To free a magnetic carriage from a steel tank, an M8 × 1.25 jack screw is wound against the wall, and this part holds that screw on the carriage's side and takes its push of up to 850 N, outdoors and wet. From the wall (z) and the carriage's middle (x, y), the screw's axis is at x 0, y 74; parked, it reaches up to z 111 and its handwheel stops against the part at z 48, and from there it travels 46 mm toward the wall. The housing's side is at y 67, with M6 threads at x ±49.5, z 96 above axle caps that reach z 70; over the same threads, 8 mm spacers stand on the part and carry a shield at y 89, and 300 are needed a year.

The push enters low and must leave by two threads 99 mm apart and higher up. That gives a tee: a crossbar of 118 × 18 mm with a tongue 18 mm wide down to z 48. I mill it from 6061 plate and anodise it, which suits 300 a year and wet use. Its thickness is set at 14 mm, since housing, spacers and shield leave 89 − 67 − 8.

Each housing screw takes 425 N. Beside the tongue's 6.5 mm fillet, 34 mm from the screw, the bar bends with 425 × 34 = 14.5 N m. Its section modulus there is 14 × 18² / 6 = 756 mm³, so the stress is 19 MPa.

The thread fills only the lowest 20 mm of the tongue. At full travel 13 of its turns still share 850 N at about 4 MPa, low enough for aluminium. Above it the hole opens to 9 mm, so that the tap needn't run through all 57 mm.

The part in FreeCAD (millimetres):

```python
"""Jack bracket."""

import FreeCAD as App
import Part
from FreeCAD import Vector

WIDTH = 134
CORNER_R = 2
SIDE = WIDTH / 2
HANDLE_X = 49.5
HANDLE_Z = 96
JACK_BAR_L, JACK_T, JACK_H, JACK_TONGUE = 118, 14, 18, 18
JACK_Y, JACK_FOOT, JACK_TOP = SIDE + JACK_T / 2, 48, HANDLE_Z + JACK_H / 2
JACK_THREAD = (8, 1.25)
JACK_TAP = 20
CLEAR = {2.5: 2.9, 3: 3.4, 4: 4.5, 5: 5.5, 6: 6.6, 8: 9}
MILLED_R = 6.5  # inside corners, for a cutter of 12
BOTH = (-1, 1)
Y = Vector(0, 1, 0)
Z = Vector(0, 0, 1)


def edges_across(shape, places):
    """Edges along y, through the bracket's thickness, at places (x, z)."""
    middles = [Vector(x, JACK_Y, z) for x, z in places]
    return [e for e in shape.Edges if any(e.CenterOfMass.distanceToPoint(m) < 1e-4 for m in middles)]


def holes(d, places, way, depth):
    return [Part.makeCylinder(d / 2, depth, at, way) for at in places]


bar = Part.makeBox(JACK_BAR_L, JACK_T, JACK_H, Vector(-JACK_BAR_L / 2, SIDE, JACK_TOP - JACK_H))
tongue = Part.makeBox(JACK_TONGUE, JACK_T, JACK_TOP - JACK_FOOT, Vector(-JACK_TONGUE / 2, SIDE, JACK_FOOT))
part = bar.fuse(tongue).removeSplitter()

corners = [(s * JACK_BAR_L / 2, z) for s in BOTH for z in (JACK_TOP - JACK_H, JACK_TOP)]
part = part.makeFillet(CORNER_R, edges_across(part, corners))
inside = [(s * JACK_TONGUE / 2, JACK_TOP - JACK_H) for s in BOTH]
part = part.makeFillet(MILLED_R, edges_across(part, inside))

part = part.cut(holes(JACK_THREAD[0], [Vector(0, JACK_Y, JACK_FOOT)], Z, JACK_TOP - JACK_FOOT))
part = part.cut(holes(CLEAR[8], [Vector(0, JACK_Y, JACK_FOOT + JACK_TAP)], Z, JACK_TOP - JACK_FOOT - JACK_TAP))
part = part.cut(holes(CLEAR[6], [Vector(s * HANDLE_X, SIDE, HANDLE_Z) for s in BOTH], Y, JACK_T))

result = part
Part.show(result)
```
